- Takes current through a motor's plastic terminal plate, from a ring lug outside to a solder lug inside. Up to 11 A for 5 s.
- Datum: the inner side of the plate's floor; outward is positive.
- Plate: floor 3.5 mm thick with a 2.2 mm hole. On the inner side a pocket 3.4 mm square and 1.2 mm deep surrounds it.
- Outside, M2 nuts and washers: 4.6 mm of hardware above the floor, plus the customer's ring lug.
- Inside: lug 0.5 mm, lock washer 0.5 mm, M2 nut 1.6 mm.
- Nuts are tightened to 0.15 N m with nothing holding the inner end.
- Neither electrical contact may rely on plastic for its pressure.
- Outer end no more than 25 mm from the datum.
- 24,000 a year, in dusty air at 85 °C.

Turning torque and contact pressure both call for a shoulder in the middle. I give the stud a collar 3.2 mm square. Across its rounded corners it measures 4.1 mm, so it cannot turn in the 3.4 mm pocket. It is 1.6 mm thick and stands 0.4 mm out of the pocket, so the inner lug is nutted against brass and never touches the plate.

Outside, the stud reaches 10.5 mm from the collar. Floor and hardware use 8.1 mm, which leaves 2.4 mm for the ring lug and the thread's chamfered end. Inside, 3.2 mm takes the 2.6 mm of lug, washer and nut.

C260 brass conducts and forms cold. Wire headed in two blows gives the square collar with little waste, and both threads are rolled. At 0.15 N m a nut pulls about 375 N, or 180 MPa on the M2 section of 2.07 mm². The peak current is 5.3 A/mm² there.

The model, in CadQuery:

```python
"""Terminal stud. Its square collar sits in the plate; the inner lug is nutted to the collar, so no contact bears on plastic."""

import cadquery as cq

LEAD_IN = 0.5
EDGE = 0.3
M2 = 2
BACK_Z = 107
STUD_TIP_Z = 115.5
PLATE_PROUD = 1.5
PLATE_FLOOR = 3.5
PLATE_POCKET_L = 1.2
STUD_COLLAR_W = 3.2
STUD_COLLAR_L = 1.6
STUD_TAIL_L = 3.2
PLATE_T = PLATE_FLOOR + PLATE_POCKET_L
PLATE_Z = BACK_Z + PLATE_PROUD - PLATE_T
STUD_Z = PLATE_Z + PLATE_POCKET_L
STUD_L = STUD_TIP_Z - STUD_Z

collar = (
    cq.Workplane("XY")
    .rect(STUD_COLLAR_W, STUD_COLLAR_W)
    .extrude(-STUD_COLLAR_L)
    .edges("|Z")
    .fillet(LEAD_IN)
)

stud = (
    cq.Workplane("XY")
    .workplane(offset=-(STUD_COLLAR_L + STUD_TAIL_L))
    .circle(M2 / 2)
    .extrude(STUD_COLLAR_L + STUD_TAIL_L + STUD_L)
    .edges("%CIRCLE")
    .chamfer(EDGE)
    .union(collar)
)

result = stud
```
